Design the fixed bottom section of a telescopic mast on a greenhouse rover. It carries two cameras, and a sliding section with a lamp moves over its top. Datum: its lower end, heights in mm.

- A foot clamps it from 0 to 42. Camera clamps sit at 73 to 109 and 179 to 197. All three have 20.8 bores.
- The sliding tube has a bore of 20.825.
- Spring pins, 4 mm, cross it along the direction of travel at 12 (key), 82 and 188 (camera stops) and 568 (height stop).
- At its lowest, the section above comes down to 585.
- A lead with a 9.8 × 4.5 plug runs inside. It is laid in before the pins.
- Worst load: 11 N sideways at 1,008.
- Damp air, repeated sliding by hand.
- Ten a year.

Bores of 20.8 and 20.825 mm call for a stock tube of 20.64 mm, a standard inch size, which leaves 0.19 mm for sliding. I take 6061-T6 with a 0.9 mm wall. The greatest moment is just above the foot: 11 N × 966 mm = 10.6 N m. With a section modulus of 264 mm³ that gives 40 MPa, far below yield at about 270. The inside, 18.8 mm, passes the plug easily.

The length is 578 mm. That leaves 8 mm of metal above the top pin's hole and 7 mm to the section above at its lowest.

The four holes are drilled right through both walls at 4 mm, so that the spring pins grip. They all lie along the direction of travel. A sideways push, the larger load, then finds them at the neutral axis.

The tube is sawn and drilled, with a 0.5 mm chamfer outside at the top to lead the sliding tube on. Anodising protects the surface.

The model, in CadQuery:

```python
"""Lower tube."""

import cadquery as cq

LID_Z = 97
DECK_POST_H = 6
DECK_T = 4
DECK_Z = LID_Z + DECK_POST_H + DECK_T
TUBE_D = 20.637
TUBE_WALL = 0.9
LOWER_TOP = 705
MAST_STOP_Z = 695
KEY_PIN_Z, TUBE_CHAMFER = 12, 0.5  # a pin this far above the tube's lower end keys it in the foot
PIN_D = 4
FOOT_SEAT = 20
BLOCK_Z = 200
WINDOW_Z = 9
ARM_Z = 306

LOWER_Z = DECK_Z + FOOT_SEAT
PAN_PINS = [BLOCK_Z + WINDOW_Z, ARM_Z + WINDOW_Z]
LOWER_PINS = [LOWER_Z + KEY_PIN_Z, MAST_STOP_Z]

pins = (
    cq.Workplane("YZ")
    .pushPoints([(0, z - LOWER_Z) for z in PAN_PINS + LOWER_PINS])
    .circle(PIN_D / 2)
    .extrude(TUBE_D, both=True)
)

lower = (
    cq.Workplane("XY")
    .circle(TUBE_D / 2)
    .circle(TUBE_D / 2 - TUBE_WALL)
    .extrude(LOWER_TOP - LOWER_Z)
    .faces(">Z")
    .edges(cq.selectors.RadiusNthSelector(-1))
    .chamfer(TUBE_CHAMFER)
    .cut(pins)
)

result = lower
```
